Left side of a pan-tilt camera head: it carries one end of the tilt shaft and ties the head's base to its housing.

From the point where pan and tilt axes cross, x runs outward, y rearward and z up.

- Shaft: 20 mm, on a 20 × 32 × 7 bearing, with a 20 × 28 × 4 seal outside it. Shaft and pods weigh about 2 kg on two such bearings.
- Base: its side face is at x 46, up to z -32. M4 threads at y ±32 and sliding holes for 4 mm dowels at y ±18, all at z -37.5.
- Housing: its side is at x 55, with a window of 90.6 × 86.6 about the axis. M3 threads at y ±64, z ±24.
- An encoder reader sits at x 46, on two M2 screws at y ±6, z 33.
- The camera pod turns past at x 61.5.

Visible part. 60 a year.

The piece has to reach through the housing's window to the base and also cover the window from outside. So it is a 4 mm plate, 165 × 92 mm, with a 9 mm boss of 90 × 86 behind it. That leaves 0.3 mm all round in the window and 2.5 mm to the turning pod.

The cameras' aim depends on the bearing's place, so I mill it from 6061 plate. Boss and bearing seat come first, then the outer face with the seal's seat. The bearing goes in from inside, 7 mm deep, and the seal from outside, 4 mm deep. Between them a 2 mm web with a 25 mm hole backs both.

Two M4 screws, sunk in counterbores, clamp the boss to the base. Dowels are tight here and slide in the base, so the cheek returns to the same place after service. Countersunk M3 holes hold the housing. The reader's M2 threads are in the boss's inner face.

The model, in FreeCAD:

```python
"""Cheek left."""

import FreeCAD as App
import Part
from FreeCAD import Vector

LEAD_IN = 0.5  # on bores, seats and shaft ends
TIGHT = 0.01  # N7: the seat of the bearing's outer ring
HEAD_HALF = 55
HEAD_REAR = 83
HEAD_SEAM = -1
CHEEK_X, CHEEK_Y, CHEEK_HALF, CHEEK_BOSS = (46, 59), -82, 46, (45, 43)
PITCH = {2: 0.4, 2.5: 0.45, 3: 0.5, 4: 0.7, 5: 0.8, 6: 1, 8: 1.25}  # ISO metric coarse
CLEAR = {2: 2.4, 2.5: 2.9, 3: 3.4, 4: 4.5, 5: 5.5, 6: 6.6, 8: 9}  # ISO 273 medium


def outline(points, z):
    """A right-angled polygon at height z; the third number at a corner rounds it."""
    corner, bends, edges = [Vector(p[0], p[1], z) for p in points], [], []
    for k, p in enumerate(points):
        c, r = corner[k], p[2]
        start = c + (corner[k - 1] - c).normalize() * r
        end = c + (corner[(k + 1) % len(corner)] - c).normalize() * r
        centre = start + end - c
        bends.append((start, centre + (c - centre).normalize() * r, end))
    for k, bend in enumerate(bends):
        edges.append(Part.LineSegment(bends[k - 1][2], bend[0]).toShape())
        edges.append(Part.Arc(*bend).toShape())
    return Part.Face(Part.Wire(edges))


def oblong(x0, x1, y0, y1, radius, z):
    return outline([(x0, y0, radius), (x1, y0, radius), (x1, y1, radius), (x0, y1, radius)], z)


def slot(x0, x1, y, width, z):
    """A slot along x, between the centres of its ends."""
    r = width / 2
    return Part.Face(Part.Wire([
        Part.LineSegment(Vector(x0, y - r, z), Vector(x1, y - r, z)).toShape(),
        Part.Arc(Vector(x1, y - r, z), Vector(x1 + r, y, z), Vector(x1, y + r, z)).toShape(),
        Part.LineSegment(Vector(x1, y + r, z), Vector(x0, y + r, z)).toShape(),
        Part.Arc(Vector(x0, y + r, z), Vector(x0 - r, y, z), Vector(x0, y - r, z)).toShape(),
    ]))


def drilled(part, points, z, d, depth, way=1):
    """Holes from height z, in a face that looks up (way 1) or down (-1)."""
    for x, y in points:
        part = part.cut(Part.makeCylinder(d / 2, depth, Vector(x, y, z), Vector(0, 0, -way)))
    return part


def flared(part, points, z, wide, d, way=1):
    """Opens the mouth of holes at 45 degrees, from wide down to d."""
    for x, y in points:
        part = part.cut(Part.makeCone(wide / 2, d / 2, (wide - d) / 2, Vector(x, y, z), Vector(0, 0, -way)))
    return part


def tapped(part, points, z, d, depth, way=1):
    """Thread at its major diameter; a blind one is drilled three pitches deeper."""
    part = drilled(part, points, z, d, depth, way)
    return drilled(part, points, z, d - PITCH[d], depth + 3 * PITCH[d], way)


def counterbored(part, points, z, d, depth, head_d, head_depth):
    part = drilled(part, points, z, CLEAR[d], depth)
    return drilled(part, points, z, head_d, head_depth)


def countersunk(part, points, z, d, depth):
    """For ISO 10642."""
    part = drilled(part, points, z, CLEAR[d], depth)
    return flared(part, points, z, 2.24 * d, CLEAR[d])


def seat(part, points, z, d, depth, way=1):
    """A bore with a lead-in."""
    part = drilled(part, points, z, d, depth, way)
    return flared(part, points, z, d + 2 * LEAD_IN, d, way)


HOUSING_SCREWS = [(y, z) for z in (-24, 24) for y in (-64, 64)]
BASE_SCREWS, BASE_DOWELS = [(y, -37.5) for y in (-32, 32)], [(y, -37.5) for y in (-18, 18)]
CHEEK_SINK, CHEEK_SEAM = 4.5, 0.4
TILT_READER = [(dy, 33) for dy in (-6, 6)]


def cheek():
    """x points rearward, y up, z outward; the left cheek is mirrored at the end, so its outside looks along -z."""
    inner, outer = CHEEK_X
    profile = outline([(CHEEK_Y, -CHEEK_HALF, 14), (HEAD_REAR, -CHEEK_HALF, 2), (HEAD_REAR, CHEEK_HALF, 2), (CHEEK_Y, CHEEK_HALF, 14)], HEAD_HALF)
    part = profile.extrude(Vector(0, 0, outer - HEAD_HALF))
    part = part.makeChamfer(1.5, [e for e in part.Edges if e.CenterOfMass.z > outer - 0.01])
    for a, b in ((CHEEK_Y + 2.5, -18), (18, HEAD_REAR - 2.5)):  # the housing's seam runs on across it
        part = part.cut(slot(a, b, HEAD_SEAM, 1.2, outer - CHEEK_SEAM).extrude(Vector(0, 0, CHEEK_SEAM)))
    boss = oblong(-CHEEK_BOSS[0], CHEEK_BOSS[0], -CHEEK_BOSS[1], CHEEK_BOSS[1], 3, inner)
    part = part.fuse(boss.extrude(Vector(0, 0, HEAD_HALF - inner))).removeSplitter()
    part = seat(part, [(0, 0)], inner, 32 - TIGHT, 7, -1)  # 6804
    part = seat(part, [(0, 0)], outer, 28, 4)  # shaft seal 20 x 28 x 4
    part = drilled(part, [(0, 0)], outer, 25, 13)
    part = counterbored(part, BASE_SCREWS, outer, 4, 13, 8, CHEEK_SINK)
    part = drilled(part, BASE_DOWELS, outer, 4, 13)
    part = countersunk(part, HOUSING_SCREWS, outer, 3, 13)
    part = tapped(part, TILT_READER, inner, 2, 5, -1)
    return part.removeSplitter().mirror(Vector(0, 0, 0), Vector(0, 0, 1))


result = cheek()
Part.show(result)
```
